Each flank of a window robot has a 35 ml water tank. This part closes the tank for good, and its upper face is what the user sees and fills through. In mm; z from the pane, x outward and y along from the robot's centre.

- Tank: ABS, walls 1.3, rim at z 43.1. Its outline runs from x 39.7 to 59.6 and y ±64, with corners of radius 4 and a bulge of radius 12 about (46.5, 0). A pointed ridge, 0.6 wide and 0.4 high, is moulded all round the middle of the rim and melts in an ultrasonic weld, so the part that meets it is flat there.
- The grille above leaves a window from x 43.1 to 57.7, about 56 long on the inner side and 95 on the outer. Its underside is at z 44.4 or higher, and its visible floor at about z 47.
- A soft plug needs a hole 34 x 6.6 with round ends at x 50.7, 3 deep, in a flat face.
- The tank hangs at any angle and must never leak at the rim.
- Glass cleaner; 100,000 a year.

A rim that must stay tight at every angle is best welded, so the lid is ABS like the tank and is joined by ultrasound. That saves a gasket and screws.

The plate is 1.3 mm thick and follows the tank's outline. A tongue 1 mm deep drops inside the walls with 0.1 mm of play and locates the lid for welding.

Above the plate a raised face fills the grille's window, with 0.2 mm all round. Its top is at z 47.4, just proud of the grille's floor, and its edge is rounded at 0.5 mm. It is hollow underneath, with 1.3 mm walls, so it adds room for water and avoids a thick section that would sink.

The filling hole has a neck 3 mm deep with a 1.1 mm wall. This gives the plug a length to seal on, where the thin face alone would give it only an edge.

CAD program (CadQuery, mm):

```python
"""Tank lid."""

import cadquery as cq

DRAFT = 0.6  # degrees, on the outer sides of the raised face
FACE_X, FACE_HALF, FACE_Z = (43.3, 57.5), (28, 47.5), 47.4
PLUG_X = 50.7
TANK_X, TANK_HALF, TANK_WALL, LID_Z, LID_TOP = (39.7, 59.6), 64, 1.3, 43.1, 44.4
FILLER_L, FILLER_W, FILLER_Z = 34, 6.6, 44.4
NOZZLE_X = 46.5
BELLY_R = 12
LID_PLAY = 0.1


def tank_face(z0, z1, draft, grow=0.0):
    """The raised face, extruded from z0 and narrowing toward z1."""
    corners = [
        (FACE_X[0], -FACE_HALF[0]),
        (FACE_X[1], -FACE_HALF[1]),
        (FACE_X[1], FACE_HALF[1]),
        (FACE_X[0], FACE_HALF[0]),
        (FACE_X[0], -FACE_HALF[0]),
    ]
    plan = (
        cq.Sketch()
        .polygon(corners)
        .vertices("<X").fillet(8)
        .reset()
        .vertices(">X").fillet(1.5)
        .reset()
    )
    outline = plan.wires().val()
    if grow:
        outline = outline.offset2D(grow)[0]
    return cq.Workplane("XY").add(outline).toPending().extrude(z1 - z0, taper=draft).translate((0, 0, z0))


def tank_plan(z0, z1, grow=0.0):
    """The tank's outline with its belly, extruded from z0 to z1."""
    belly = cq.Workplane("XY", origin=(NOZZLE_X, 0, z0)).circle(BELLY_R + grow).extrude(z1 - z0)
    return (
        cq.Workplane("XY", origin=(sum(TANK_X) / 2, 0, z0))
        .rect(TANK_X[1] - TANK_X[0] + 2 * grow, 2 * (TANK_HALF + grow))
        .extrude(z1 - z0)
        .edges("|Z").fillet(4 + grow)
        .union(belly)
    )


def filler(z0, z1, draft=0, grow=0.0):
    """The filler slot, extruded from z0 and narrowing toward z1."""
    return (
        cq.Workplane("XY", origin=(PLUG_X, 0, z0))
        .slot2D(FILLER_L + 2 * grow, FILLER_W + 2 * grow, 90)
        .extrude(z1 - z0, taper=draft)
    )


# the tongue that locates it for welding
tongue = tank_plan(LID_Z - 1, LID_Z, -TANK_WALL - LID_PLAY).cut(
    tank_plan(LID_Z - 1, LID_Z, -TANK_WALL - 1.2)
)

result = (
    tank_plan(LID_Z, LID_TOP)
    .union(tongue)
    .union(tank_face(LID_TOP, FACE_Z, DRAFT))
    .faces(">Z").edges().fillet(0.5)
    .cut(tank_face(LID_Z, FACE_Z - TANK_WALL, 1, -TANK_WALL))
    .union(filler(FACE_Z - TANK_WALL, FILLER_Z, 1, 1.1))
    .cut(filler(FILLER_Z, FACE_Z))
)
```
